A hydraulic knee damper has three small check valves, so 1,200 of these retainers are made each year. Each closes a 5.5 mm pocket in an aluminium bulkhead; count depth from the pocket's mouth. A 3 mm ball rests on a 2.2 mm hole with its centre 6.3 mm deep. Its spring is 2.4 mm outside and 2.0 inside, 3.3 mm long when free, and shuts solid at about 1.4 mm. The retainer must back the spring, limit the ball's lift and let the oil through without choking it. A piston comes within 1 mm of the mouth, so nothing may stand out.

The ball must stop before the spring's coils close, and the oil must get past the spring. Both jobs go into one brass turning.

The disc is 2.2 mm thick and 5.54 mm across, so it presses into the pocket with 0.04 mm of interference and ends flush. A 1.7 mm stem stands 1.8 mm down inside the spring. It keeps the spring straight and stops the ball after 0.8 mm, when the spring is still 2.15 mm long.

Four 1.1 mm outlets lie on a 1.75 mm radius. Their inner edges lie on the spring's outer radius, so the coils hardly cover them. Together they have 3.8 mm², the same area as the 2.2 mm hole under the ball. Free-cutting brass suits such small drilling and gives a little as it is pressed in.

The part in FreeCAD (millimetres):

```python
"""Check ring: the retainer, with z pointing out of the pocket.

z = 0 is the disc's inner face, 2.2 below the pocket's mouth; the stem points down to the ball.
SLEEVE_AT is the mouth's height along the damper, and serves only to work out the stem's length.
"""

import math
import FreeCAD as App
import Part
from FreeCAD import Vector


def tan(degrees):
    return math.tan(math.radians(degrees))


SLEEVE_AT = 42.5
CHECK_BORE = 5.5
CHECK_DEEP = 6.3
CHECK_WAY = 2.2
CHECK_BALL = 3
CHECK_RING_T = 2.2
CHECK_STEM_D, CHECK_LIFT = 1.7, 0.8  # the ring's stem guides the spring, and stops the ball well before the coils close
CHECK_OUTLETS, CHECK_OUTLET_D, CHECK_OUTLET_R = 4, 1.1, 1.75  # they lie outside the spring; 35 ml/s cost 2.3 bar


def corners(points):
    """A half section as (r, z). A third number in a given point breaks that corner."""
    out = []
    for k, (r, z, *more) in enumerate(points):
        if more:
            for other in (points[k - 1], points[(k + 1) % len(points)]):
                share = more[0] / math.dist((r, z), other[:2])
                out.append((r + (other[0] - r) * share, z + (other[1] - z) * share))
        else:
            out.append((r, z))
    return out


def half_section(points):
    points = [Vector(r, 0, z) for r, z in corners(points)]
    return Part.Face(Part.makePolygon(points + points[:1]))


def sunk(ball, seat):
    """How far a ball's centre lies from the edge of a hole that it sits in."""
    return math.sqrt(ball**2 - seat**2) / 2


CHECK_BALL_AT = SLEEVE_AT - CHECK_DEEP - (CHECK_BORE - CHECK_WAY) / 2 / tan(59) + sunk(CHECK_BALL, CHECK_WAY)
CHECK_STEM_L = SLEEVE_AT - CHECK_RING_T - (CHECK_BALL_AT + CHECK_BALL / 2 + CHECK_LIFT)
CHECK_RING_R = (CHECK_BORE + 0.04) / 2
CHECK_RING_SECTION = [
    (0, -CHECK_STEM_L),
    (CHECK_STEM_D / 2, -CHECK_STEM_L, 0.15),
    (CHECK_STEM_D / 2, 0),
    (CHECK_RING_R, 0, 0.2),
    (CHECK_RING_R, CHECK_RING_T, 0.2),
    (0, CHECK_RING_T),
]

guard = half_section(CHECK_RING_SECTION).revolve(Vector(0, 0, 0), Vector(0, 0, 1), 360)
outlet = Part.makeCylinder(CHECK_OUTLET_D / 2, CHECK_RING_T + 2, Vector(CHECK_OUTLET_R, 0, -1))
for k in range(CHECK_OUTLETS):
    guard = guard.cut(outlet.rotated(Vector(0, 0, 0), Vector(0, 0, 1), k * 360 / CHECK_OUTLETS))

result = guard
Part.show(result)
```
